We need a bench stand for a round electronics module. Two stands, 270 mm apart, carry one module, so we need 50 a year.

The module is 74 mm in diameter, weighs about 1 kg and lies with its axis level. It only rests in the stand and must lift straight up by hand. At one stand the surface that rests is a curved strip 23 mm wide along the module's lowest line. At the other it is a full 74 mm ring.

Keep the module's underside at least 90 mm above the bench, because technicians work on it from below. With a hand leaning on the module, one stand takes about 105 N downward. The module must not roll out sideways or tip easily.

Aim for less than 0.3 kg a stand. We can make nothing longer than 300 mm and have no money for moulds. Indoor use.

Fifty a year without moulds points to sintered PA12, which also allows a free shape. It is built feet down and painted grey.

The saddle is an arc of 37.3 mm radius, 0.3 mm over the module's, and its lowest point is 101 mm above the bench. That clears the 90 mm asked for. Horns rise to about 118 mm on both sides, so the module cannot roll out but still lifts straight up.

Four feet, 29 mm wide, lie on the diagonals and measure 250 mm tip to tip. They reach 93 mm to each side of the axis. The base thins from the neck to 5 mm at the tips, with 40 mm radii in the crotches between the feet.

A solid stand would waste powder and mass. The base and lower neck are hollow and open underneath, with a wall of about 10 mm, which brings the stand to about 0.25 kg. Loose powder falls out through the same opening.

The part in build123d (millimetres):

```python
"""Stand."""

import math
from build123d import *

AXIS_HEIGHT = 138
RING_D = 74
PRINT_PLAY = 0.3
FOOT_SPAN, FOOT_W, CROTCH_R, FOOT_EDGE_R = 250, 29, 40, 1.5
FLARE = [(127, 5), (112, 5), (96, 5.5), (80, 8), (65, 13), (52, 19.5), (41, 27.5), (32, 35.5), (26, 43)]  # radius, height
NECK = [(48, 22.8, 23.3, 9.4, 21.3), (54, 19.9, 21.7, 7.8, 20.4), (62, 17.2, 21.2, 6.8, 20.6), (72, 15, 21.7, 6.4, 21.4), (80, 13.8, 23.2, 6.8, 23),
        (88, 13, 26.2, 7.6, 26), (96, 12.5, 30.2, 8.7, 30), (104, 12.2, 34.6, 10, 34.4), (112, 12.2, 39, 11.2, 38.8), (122, 13.2, 44.5, 12.7, 44.3)]
NECK_CORNER_ANGLE = 65
HORN_TOP, HORN_SLOPE, HORN_EDGE_R = (33, 118), 35, 2.2
STAND_WALL, HOLLOW_REACH, HOLLOW_TOP = 10, 65, 72  # hollow and open underneath; this wall makes a stand 0.25 kg


def neck_section(height, half_thick, half_wide, x, y):
    """Four arcs: round where the neck leaves the base, nearly a rectangle under the saddle."""
    with BuildSketch(Plane.XY.offset(height)) as section:
        with BuildLine():
            ThreePointArc((x, -y), (half_thick, 0), (x, y))
            ThreePointArc((x, y), (0, half_wide), (-x, y))
            ThreePointArc((-x, y), (-half_thick, 0), (-x, -y))
            ThreePointArc((-x, -y), (0, -half_wide), (x, -y))
        make_face()
    return section.sketch


def feet_outline(inset=0):
    with BuildSketch() as feet:
        SlotOverall(FOOT_SPAN, FOOT_W - 2 * inset, rotation=45)
        SlotOverall(FOOT_SPAN, FOOT_W - 2 * inset, rotation=-45)
        fillet(feet.vertices().filter_by(lambda v: math.hypot(v.X, v.Y) < FOOT_W), CROTCH_R + inset)
    return feet.sketch


def stand_hollows():
    """The rooms under the flare and in the neck, one wall inside the skin."""
    skin = Edge.make_spline([(r, z, 0) for r, z in FLARE if r <= HOLLOW_REACH])
    ceiling = [skin @ (k / 6) + (skin % (k / 6)).rotate(Axis.Z, 90) * STAND_WALL for k in range(7)]
    with BuildPart() as under_flare:
        with BuildSketch(Plane.XZ):
            with BuildLine():
                Spline(*ceiling)
                Polyline(ceiling[-1], (0, ceiling[-1].Y), (0, 0), (ceiling[0].X, 0), ceiling[0])
            make_face()
        revolve(axis=Axis.Z)
        extrude(feet_outline(STAND_WALL), FLARE[-1][1], mode=Mode.INTERSECT)
    with BuildPart() as in_neck:
        for height, half_thick, half_wide, *_ in [(ceiling[-1].Y - 1, FLARE[-1][0], FLARE[-1][0] + 0.5), *NECK]:
            if height <= HOLLOW_TOP:
                with BuildSketch(Plane.XY.offset(height)):
                    Ellipse(half_thick - STAND_WALL, half_wide - STAND_WALL)
        loft()
    return under_flare.part, in_neck.part


root_r, root_z = FLARE[-1]
corner = math.radians(NECK_CORNER_ANGLE)
horn_y, horn_z = HORN_TOP
run = RING_D / 5
rise = run * math.tan(math.radians(HORN_SLOPE))
with BuildPart() as base:
    with BuildSketch(Plane.XZ.rotated((0, 0, NECK_CORNER_ANGLE))):
        with BuildLine():
            Spline(*FLARE)
            Polyline(FLARE[-1], (0, root_z), (0, 0), (FLARE[0][0], 0), FLARE[0])
        make_face()
    revolve(axis=Axis.Z)
    extrude(feet_outline(), root_z + 1, mode=Mode.INTERSECT)
    flare = base.faces().filter_by(GeomType.REVOLUTION)
    fillet(flare.edges().filter_by(lambda e: e.bounding_box().max.Z < root_z - 1), FOOT_EDGE_R)
with BuildPart() as neck:
    loft([neck_section(root_z, root_r, root_r, root_r * math.cos(corner), root_r * math.sin(corner)), *(neck_section(*row) for row in NECK)])
    with BuildSketch(Plane.YZ):
        with Locations((0, AXIS_HEIGHT + PRINT_PLAY)):
            Circle(RING_D / 2 + PRINT_PLAY)
        with BuildLine():
            Polyline((horn_y + run, horn_z - rise), (horn_y + run, AXIS_HEIGHT), (-horn_y - run, AXIS_HEIGHT), (-horn_y - run, horn_z - rise),
                     (run - horn_y, horn_z + rise), (horn_y - run, horn_z + rise), close=True)
        make_face()
    extrude(amount=RING_D, both=True, mode=Mode.SUBTRACT)
    fillet(neck.edges().filter_by(lambda e: e.bounding_box().min.Z > AXIS_HEIGHT - RING_D / 2 - 1), HORN_EDGE_R)
hollows = stand_hollows()
with BuildPart() as stand:
    add(base.part)
    add(neck.part)
    for hollow in hollows:
        add(hollow, mode=Mode.SUBTRACT)

result = stand.part
```
